Sixty a year of a small bracket that holds a vibration pickup still. The pickup measures how far a bridge swings, a few micrometres at 25 Hz, so any movement of the bracket falsifies the reading.

Take the seat it stands on as height 0 and its two fixing screws as the centre line.
- From below come two M6 screws, 12 mm either side of the middle, reaching 14.5 mm up.
- The pickup's axis is at height 116, horizontal, in the direction of the swing. Its flange is 42 square with M4 screws on a 32 mm square, and a spigot of 11.9 goes in behind it.
- The flange must bear on a face 8 mm outboard of the centre line; the push rod's length fixes that.
- A plate beside it leaves 25 mm either way across the swing.

The pickup weighs 240 g.

The bracket must be stiff along the swing, far above 25 Hz. A plain upright block does it: 46 wide, 16 thick, 139 high, milled from 6061 and anodised.

Check: I = 46 × 16³ / 12 = 15,700 mm⁴. At 116 mm up that gives 3 × 69,000 × 15,700 / 116³ = 2,080 N/mm. With the pickup and a quarter of the post's own 0.27 kg, it rings at roughly 400 Hz, sixteen times the measured frequency.

The 16 mm thickness puts the outer face 8 mm from the screws' line, where the flange belongs. The width of 46 carries the 42 mm flange and keeps inside the neighbour's 50.

A 12 mm hole takes the spigot and lets the push rod through. The four M4 threads go right through. The M6 threads in the base are 17 deep, so the screws never bottom.

CAD program (CadQuery, mm):

```python
"""Pickup post. The seat it stands on, height 0 in the brief, lies at z = 12 here; +x points outboard, to the pickup's flange."""

from math import radians, tan
import cadquery as cq

BRIDGE = (70, 46, 16)
BRIDGE_Z = 120
SOLE_T = 12
PICKUP_SCREW = 16
POST_SCREW_Y = 12
METRIC = {4: 0.7, 6: 1}  # thread size: pitch


def tapped(size, depth):
    """A blind tapped hole from z = 0 upwards, with the core drilled 3 pitches deeper and the drill's point."""
    pitch = METRIC[size]
    core = (size - pitch) / 2
    end = depth + 3 * pitch
    return (
        cq.Workplane("XZ")
        .polyline([(0, 0), (size / 2, 0), (size / 2, depth), (core, depth), (core, end), (0, end + core / tan(radians(59)))])
        .close()
        .revolve(360, (0, 0), (0, 1))
    )


PICKUP_Z = BRIDGE_Z + BRIDGE[2] / 2

half = BRIDGE[1] / 2
post = (
    cq.Workplane("XY", origin=(0, 0, SOLE_T))
    .box(16, 2 * half, PICKUP_Z + half - SOLE_T, centered=(True, True, False))
    .faces(">X")
    .workplane(origin=(0, 0, PICKUP_Z))
    .hole(12)
    .rarray(2 * PICKUP_SCREW, 2 * PICKUP_SCREW, 2, 2)
    .hole(4)
)
for y in (-POST_SCREW_Y, POST_SCREW_Y):
    post = post.cut(tapped(6, 17).translate((0, y, SOLE_T)))

result = post
```
